Two folding blades turn on steel bushes that stand on a propeller hub. The bushes' upper ends need a tie, so that the blades' pull does not bend them outward. Measure from the hub's top face and the rotor's axis.

- The bushes are 10 mm across and stand 41 mm to each side of the axis. Their tops are 8.8 mm above the hub.
- An M5 bolt goes down through each bush into the hub.
- Each blade pulls outward with 1.7 kN at 4,000 rpm, 4.8 mm above the hub. Of this, 1.7 x 4.8 / 8.8 = 0.93 kN comes at the bush tops.
- Each blade must swing at least 90 degrees either way. Farther out, its twisted part rises above the level of the bush tops.
- Screw heads on the hub reach 2.2 mm up.
- It is exposed to spray and sun.
- Make 800 a year.

This is a flat tension link, so I cut it by laser from 2.28 mm 6061-T6 sheet. It is then anodised black, as spray would pit the bare metal and cracks could start there. It lies on the bush tops, 6.6 mm above the hub's screw heads.

The ends are 20 mm across around 5.3 mm bolt holes. The bar between them is only 14 mm wide, because the twisted blades would meet a wider one earlier as they fold. Large fillets lead from the bar into the ends.

Two slots, 18 x 5 mm, lighten the bar. Beside them is the weakest section: (14 - 5) x 2.28 = 20.5 mm², so 0.93 kN gives 45 MPa. Across a bolt hole there are 33.5 mm² and 28 MPa. Both are low for this alloy, which matters because the load returns with every flight.

CAD program (CadQuery, mm):

```python
"""Propeller strap. The rotor's axis is z; z = 0 is the strap's underside, on the bush tops, 8.8 mm above the hub."""

import cadquery as cq

PLATE_T = 2.28
HUB_END_D = 20
BLADE_BOLT_R = 41
STRAP_W = 14

bolts = [(-BLADE_BOLT_R, 0), (BLADE_BOLT_R, 0)]
slots = [(-BLADE_BOLT_R * 0.7 / 2, 0), (BLADE_BOLT_R * 0.7 / 2, 0)]

strap = (
    cq.Workplane("XY")
    .rect(2 * BLADE_BOLT_R, STRAP_W)
    .extrude(PLATE_T)
    .pushPoints(bolts)
    .circle(HUB_END_D / 2)
    .extrude(PLATE_T)
    .edges("|Z")
    .filter(lambda e: abs(abs(e.Center().y) - STRAP_W / 2) < 0.01)
    .fillet(HUB_END_D)
)

strap = (
    strap.faces(">Z")
    .workplane(origin=(0, 0, 0))
    .pushPoints(bolts)
    .hole(5.3)
    .faces(">Z")
    .workplane(origin=(0, 0, 0))
    .pushPoints(slots)
    .slot2D(18, 5)
    .cutThruAll()
)

result = strap
```
